This is the top cover of a drill's 120 V motor. Heights are from the deck on which it stands; other distances are from the motor's axis.

The deck is 97 mm wide, with bowed front and back 38 mm from the axis. Two brush tunnels, 30 mm wide with round tops centred at 12 mm, run out to its left and right edges. Four posts for 4.2 mm tapping screws end at 50.5 mm, at 39.5 mm sideways and 21.5 mm fore and aft.

The cap also carries the speed controller: a plate 56 × 50 mm with its top at 41.5 mm, and a body up to 54 mm. Its two 2.9 mm screws come from below, 21 mm in front of and behind the axis. The dial, 26 mm across and 6 mm thick, is centred 35.5 mm to the left at 47 mm; a thumb must reach it.

All the motor's cooling air enters here. Fingers must not. 1,500 a year.

A cover over live brushes should insulate and resist flame, so it is moulded in flame-retardant PA6 with 30% glass, with a 2.5 mm wall, even but for the dial's recess. It continues the deck's outline and is 60 mm high, which leaves 3.5 mm over the controller.

The four corners are sunk to 53 mm. There the 2.5 mm floor rests on the posts, and the screw heads lie below the top. Two bosses hang from the roof to 41.5 mm and hold the controller. Arched notches, 31.6 mm wide, fit over the brush tunnels.

The dial reaches 48.5 mm to the left. A shallow recess brings the wall's face there to 47 mm and leaves the wall about 1.5 mm thick, so the dial stands 1.5 mm out of its window, enough for a thumb.

Air enters by nine slots in the front, 2.8 × 36 mm, about 900 mm² in all and too narrow for a fingertip. Slides form slots and window; everything else draws straight out of the mould.

The model, in CadQuery:

```python
"""Motor cap. Its z counts from the drill's sole, 397 mm below the deck; the motor's axis is at x = y = 0, and the front is +y."""

from math import cos, radians, sin, tan
import cadquery as cq

SIDES = (-1, 1)


def polar(radius, angle):
    return radius * cos(radians(angle)), radius * sin(radians(angle))


BARREL = (49.5, 27, 39, 39, 13)
DECK = 397
CAP_TOP = 457
BRUSH_Z, TUNNEL, TOWER_TOP, CAP_WALL = 409, 30, 436, 2.5
CONTROLLER_Z = TOWER_TOP + 0.5
CONTROLLER_SCREWS = [(0, s * 21) for s in SIDES]
DIAL_Z = 444
CAP_SCREWS = [(s * 39.5, t * 21.5) for s in SIDES for t in SIDES]
CAP_SEAT = 450


def oblong(width, height, radius):
    return cq.Sketch().rect(width, height).vertices().fillet(radius)


def corners(reach, end, size=40):
    """The corners of the cap from this far inside the screws outward, round about the screws, from the top down to end."""
    out = size / 2 - reach
    places = [(x + (out if x > 0 else -out), y + (out if y > 0 else -out)) for x, y in CAP_SCREWS]
    face = cq.Sketch().push(places).rect(size, size).reset().vertices().fillet(reach)
    return cq.Workplane("XY", origin=(0, 0, CAP_TOP)).placeSketch(face).extrude(end - CAP_TOP, taper=1)


def barrel(size, less, z):
    half, flat, rear, front, radius = size
    outline = (
        cq.Workplane("XY")
        .moveTo(-half, -flat)
        .threePointArc((0, -rear), (half, -flat))
        .lineTo(half, flat)
        .threePointArc((0, front), (-half, flat))
        .close()
        .val()
    )
    face = cq.Face.makeFromWires(outline)
    face = face.fillet2D(radius, face.Vertices())
    return face.outerWire().offset2D(-less)[0].moved(cq.Location((0, 0, z)))


def cap_body(less=0):
    sections = [barrel(BARREL, less + 0.9, DECK), barrel(BARREL, less + 1.6, CAP_TOP - less)]
    return cq.Workplane(obj=cq.Solid.makeLoft(sections, True))


def cap_room():
    return cap_body(CAP_WALL).cut(corners(4.5 + CAP_WALL, CAP_SEAT - CAP_WALL))


def cap_notch(side):
    """An opening that is round about z = BRUSH_Z and stands below the deck, with draft."""
    width, foot = TUNNEL + 1.6, DECK - 3
    x, z = polar(width / 2, 1)
    base = x + (BRUSH_Z + z - foot) * tan(radians(1))
    return (
        cq.Workplane("YZ", origin=(side * 51, 0, 0))
        .moveTo(x, BRUSH_Z + z)
        .threePointArc((0, BRUSH_Z + width / 2), (-x, BRUSH_Z + z))
        .lineTo(-base, foot)
        .lineTo(base, foot)
        .close()
        .extrude(-side * 8, taper=1)
    )


posts = (
    cq.Workplane("XY", origin=(0, 0, CAP_TOP - 1))
    .pushPoints(CONTROLLER_SCREWS)
    .circle(6.6 / 2)
    .extrude(CONTROLLER_Z + 2 - (CAP_TOP - 1), taper=0.7)
)
post_holes = (
    cq.Workplane("XY", origin=(0, 0, CONTROLLER_Z + 2))
    .pushPoints(CONTROLLER_SCREWS)
    .circle(2.4 / 2)
    .extrude(CAP_TOP - CAP_WALL - (CONTROLLER_Z + 2), taper=0.5)
)
screw_holes = (
    cq.Workplane("XY", origin=(0, 0, CAP_SEAT))
    .pushPoints(CAP_SCREWS)
    .circle(4.6 / 2)
    .extrude(-CAP_WALL, taper=1)
)

dial = cq.Workplane("YZ", origin=(-50, 0, DIAL_Z))
dial_recess = dial.placeSketch(oblong(25, 14, 2)).extrude(3, taper=5)
dial_window = dial.placeSketch(oblong(19, 9, 1.5)).extrude(6, taper=2)  # window for the speed dial

slots = cq.Sketch().rarray(6, 1, 9, 1).rect(2.8, 36).reset().vertices().fillet(1)
air_inlet = cq.Workplane("XZ", origin=(0, 40, 425)).placeSketch(slots).extrude(10, taper=1)  # air inlet

cap = (
    cap_body()
    .cut(cap_room())
    .union(posts)
    .cut(post_holes)
    .cut(corners(4.5, CAP_SEAT))
    .cut(screw_holes)
)
for s in SIDES:
    cap = cap.cut(cap_notch(s))
cap = cap.cut(dial_recess).cut(dial_window).cut(air_inlet)

result = cap
```
